A pool-floor robot rolls on two free side wheels, and each needs an axle. Take the wheel's outer face as datum and measure inward. The polycarbonate tray offers a boss of 12 mm diameter with its face at 23 mm and a blind hole of 5.96 mm diameter, 12 mm deep. The wheel's hub has a plain bore of 6.3 mm that runs from 7 to 21.2 mm; it starts in the floor of a round well of 31.4 mm diameter that is open to the outside. A cap closes the well; its underside lies at 2.2 mm.

The wheel must turn freely at up to 60 rpm, stay on, and come off for replacement. Set down full of water, the robot puts 40 N on each wheel, at 16 mm. It works wet in chlorinated or salted water. We need 60,000 a year.

The hole and the bore call for a 6 mm pin. Bending is mild: 40 N acts 7 mm outside the boss, so 280 N mm on 21 mm³ gives 13 MPa. Corrosion decides the material, stainless 316. At 60,000 a year it is headed from wire, which also gives a collar without turning away stock.

The collar, 9.5 mm across and 1.5 mm thick, seats on the boss and sets the depth; 11 mm of pin go into the 12 mm hole. Plain, with 0.04 mm of interference, they might not hold: a moulded hole varies by some 0.05 mm either way, which can leave the pin 0.01 mm loose, and polycarbonate creeps. So they carry a straight knurl of 24 ridges, from the chamfer to 0.5 mm short of the collar, rolled to 6.1 mm over its crests; in the widest hole, 6.01 mm, that still leaves 0.09 mm of bite. The collar is also the wheel's inner stop.

Outside the hub, a groove of 5 mm diameter and 0.75 mm width takes a standard retaining clip, so the wheel can be changed. Collar and groove leave 14.8 mm for a 14.2 mm hub, enough play to run wet. The pin ends at 4.2 mm, 2 mm under the cap. Both ends are chamfered.

CAD program (CadQuery, mm):

```python
"""Stub axle."""

import math

import cadquery as cq

CAP_WELL = 7
AXLE_D, AXLE_SEAT, AXLE_COLLAR, AXLE_END = 6, 23, 1.5, 4.2  # the seat and the end are depths from the wheel's face
AXLE_GRIP = 11
KNURL_D, KNURL_ROOT_D, KNURL_RIDGES = 6.1, 5.9, 24  # straight, rolled from the plain pin
KNURL_Z = (-AXLE_SEAT - AXLE_GRIP + 0.8, -AXLE_SEAT - 0.5)  # from the chamfer to just short of the collar

CLIP_Z, CLIP_GROOVE = -CAP_WELL + 0.3, (5, 0.75)  # DIN 6799 size 5
AXLE_PROFILE = [
    (0, -AXLE_SEAT - AXLE_GRIP),
    (AXLE_D / 2 - 0.5, -AXLE_SEAT - AXLE_GRIP),
    (AXLE_D / 2, -AXLE_SEAT - AXLE_GRIP + 0.8),
    (AXLE_D / 2, -AXLE_SEAT),
    (4.75, -AXLE_SEAT),
    (4.75, -AXLE_SEAT + AXLE_COLLAR),
    (AXLE_D / 2, -AXLE_SEAT + AXLE_COLLAR),
    (AXLE_D / 2, -AXLE_END - 0.4),
    (AXLE_D / 2 - 0.4, -AXLE_END),
    (0, -AXLE_END),
]

axle = cq.Workplane("XZ").polyline(AXLE_PROFILE).close().revolve(360, (0, 0, 0), (0, 1, 0))
clip_groove = (
    cq.Workplane("XY", origin=(0, 0, CLIP_Z))
    .circle(AXLE_D)
    .circle(CLIP_GROOVE[0] / 2)
    .extrude(CLIP_GROOVE[1])
)
axle = axle.cut(clip_groove)

# the knurl takes the place of the plain pin's skin
(low, high), core = KNURL_Z, AXLE_D / 2 - 0.5
skin = cq.Workplane("XY", origin=(0, 0, low)).circle(AXLE_D).circle(core).extrude(high - low)
ridges = [
    (
        d / 2 * math.cos(2 * math.pi * (k + step) / KNURL_RIDGES),
        d / 2 * math.sin(2 * math.pi * (k + step) / KNURL_RIDGES),
    )
    for k in range(KNURL_RIDGES)
    for d, step in ((KNURL_D, 0), (KNURL_ROOT_D, 0.5))
]
knurl = cq.Workplane("XY", origin=(0, 0, low)).polyline(ridges).close().extrude(high - low)
axle = axle.cut(skin).union(knurl)

result = axle
```
